- Holds a satellite receiver above a drone's roof and hides its lead. 300 a year.
- Datum: top of the roof boss, z up.
- Boss: 22 mm across with a rounded edge, 2 mm plastic wall, 8.5 mm hole. A thin panel nut, M8 x 0.75 and 2 mm high, goes on from below.
- Receiver: 45 g, tapped M8 x 0.75, 10 mm deep. Its disc starts 6 mm above its lower face.
- A battery lid nearby rises to z = 38; the disc must stand above it.
- Lead: 2.6 mm cable, running down inside.
- Shocks of about 3 g; rain.

The disc has to clear a lid 38 mm high and starts 6 mm above the mast's shoulder. A 34 mm mast puts it at 40 mm.

Strength decides little: 45 g at 3 g is 1.3 N. The threads and cable set the diameters. A 5 mm bore passes the 2.6 mm lead with room to spare and still leaves metal under an M8 x 0.75 thread. Both ends carry the same 8 mm stud, with a 6.9 mm relief groove where the thread runs out before the shoulder.

The shaft is 10 mm across. It widens to an 18 mm foot that spreads the clamping force over the plastic boss, where a bare 10 mm shoulder would barely cover the 8.5 mm hole. All of it is turned from 6061-T6 bar, drilled through, threaded and anodised.

The model, in CadQuery:

```python
"""Mast. M8 x 0.75 at both ends; the receiver's lead runs inside."""

import cadquery as cq

LEAD = 0.5  # lead-in chamfer
MAST_D, MAST_FOOT_D, MAST_FOOT_H, MAST_H, MAST_STUD, MAST_STUD_L, MAST_BORE = 10, 18, 7, 34, 8, 8, 5


def half_section(outside, inside):
    """The sketch that a turned piece is revolved from; both profiles are (radius, z), with z rising."""
    return cq.Workplane("XZ").polyline([*outside, *reversed(inside)]).close()


def tube(diameter, wall, length):
    return cq.Workplane("XY").circle(diameter / 2).circle(diameter / 2 - wall).extrude(length)


MAST_OUT = [(MAST_STUD / 2 - LEAD, -MAST_STUD_L), (MAST_STUD / 2, LEAD - MAST_STUD_L), (MAST_STUD / 2, 0), (MAST_FOOT_D / 2, 0), (MAST_FOOT_D / 2, 3), (MAST_D / 2, MAST_FOOT_H),
            (MAST_D / 2, MAST_H), (MAST_STUD / 2, MAST_H), (MAST_STUD / 2, MAST_H + MAST_STUD_L - LEAD), (MAST_STUD / 2 - LEAD, MAST_H + MAST_STUD_L)]
MAST_RELIEF_D, MAST_RELIEF_W = 6.9, 1.5

relief = tube(MAST_RELIEF_D + 2, 1, MAST_RELIEF_W)
mast = (
    half_section(MAST_OUT, [(MAST_BORE / 2, -MAST_STUD_L), (MAST_BORE / 2, MAST_H + MAST_STUD_L)])
    .revolve(360, (0, 0, 0), (0, 1, 0))
    .cut(relief.translate((0, 0, -MAST_RELIEF_W)))
    .cut(relief.translate((0, 0, MAST_H)))
)

result = mast
```
